If the fan of a server power supply stalls, its mains-side heat sink overheats. This sensor must tell the control circuit in time.

- The sink reaches about 95 °C in normal full-load running. The signal should change sharply just above that.
- The only free place is under the screw of a transistor on the sink: an M3 screw with a washer 6 across, on a tab 10.2 wide.
- The screw has 6.1 mm in the sink without the sensor, and should keep at least 5.5.
- The tab is flat for 3.4 mm below the screw's centre; there the body steps out by 2 mm. To the side the way is free for 12 mm.
- Two thin insulated leads run to the board.
- The supply is built 50,000 times a year.

A PTC thermistor with its knee at 100 °C changes resistance steeply just above the normal running temperature, so a simple comparator can read it. It is bought ready potted in a tinned copper ring lug with leads.

The ring is 6 across, like the washer, so it stays inside the 3.4 mm up to the body's step. Its bore is 3.2 for the M3 screw. At 0.5 thick it costs the screw little: 5.6 mm stays in the sink.

A short arm 3 wide carries the heat sideways to the potted bead, a barrel 3.2 across. The barrel starts 5 mm from the screw's centre, clear of the washer, and ends at 10, within the free space. Its underside is 0.1 above the ring's seat, so the ring alone is clamped and lies flat.

CAD program (FreeCAD, mm):

```python
"""Heat sensor. Thermistor potted in a ring lug."""

import FreeCAD as App
import Part
from FreeCAD import Vector

BOARD_HOLE = 3.2
WASHER_D = 6
SENSOR_T = 0.5
SENSOR_L = 10

ring = Part.makeCylinder(WASHER_D / 2, SENSOR_T).cut(
    Part.makeCylinder(BOARD_HOLE / 2, SENSOR_T)
)

tongue = Part.makeBox(4, 3, SENSOR_T, Vector(2, -1.5, 0))

barrel = Part.makeCylinder(
    1.6, SENSOR_L / 2, Vector(SENSOR_L / 2, 0, 1.7), Vector(1, 0, 0)
)

sensor = ring.multiFuse([tongue, barrel]).removeSplitter()

result = sensor
Part.show(result)
```
